- One of three legs under an upright air receiver.
- Top: it joins a curved pad on the vessel's side, of 229 mm outside radius, which runs from 347 to 497 mm above the floor.
- Bottom: it stands on a foot plate whose top is 6 mm above the floor.
- An M12 floor bolt with a 37 mm washer goes through the foot, 223 mm from the vessel's axis. A spanner must reach it.
- Load: 860 N down with the vessel full of water.
- The welded vessel is dipped in molten zinc and later stands in the damp. Neither zinc nor rain may collect in the leg.
- 4,500 a year.

A tube would need vent holes at both ends. An open angle drains by itself, and the bolt stands between its flanges. It is 5 mm S235, laser cut and bent once to 50 x 50 mm with a 5 mm inside radius.

The heel points outward and the toes of both flanges meet the pad, 64 mm apart, which steadies the leg against twisting. The weight alone gives 860 N / 459 mm² = 2 MPa of direct compression, which leaves ample room for bending when the load comes in off centre.

The heel is 418 mm long, and both flanges rise a further 50 mm to their toes. Each toe therefore overlaps the pad by 127 mm for its weld, while the heel, which touches nothing, stops lower. The top edge is level across the bend and stays open, so zinc and rain run through.

The part in build123d (millimetres):

```python
"""Leg. Plate bent to an equal angle, heel on the z axis. z = 0 is the top of the foot plate, 6 mm above the floor; the vessel's axis stands at x = y = 188. Both flanges rise to their toes; the top stays open, so zinc runs through."""

from build123d import *

LEG_W, LEG_T, LEG_R = 50, 5, 5
LEG_H, LEG_RISE = 418, 50  # at the heel, and from there up to the toes

with BuildPart() as leg:
    with BuildSketch() as angle:
        Rectangle(LEG_W, LEG_T, align=Align.MIN)
        Rectangle(LEG_T, LEG_W, align=Align.MIN)
        fillet(angle.vertices().sort_by_distance((LEG_T, LEG_T))[0], LEG_R)
        fillet(angle.vertices().sort_by_distance((0, 0))[0], LEG_R + LEG_T)
    extrude(amount=LEG_H)
    with BuildSketch(Plane.YZ, Plane.XZ.offset(-LEG_T)):
        Polygon((LEG_R + LEG_T, LEG_H), (LEG_W, LEG_H), (LEG_W, LEG_H + LEG_RISE), align=None)
    extrude(amount=LEG_T)

result = leg.part
```
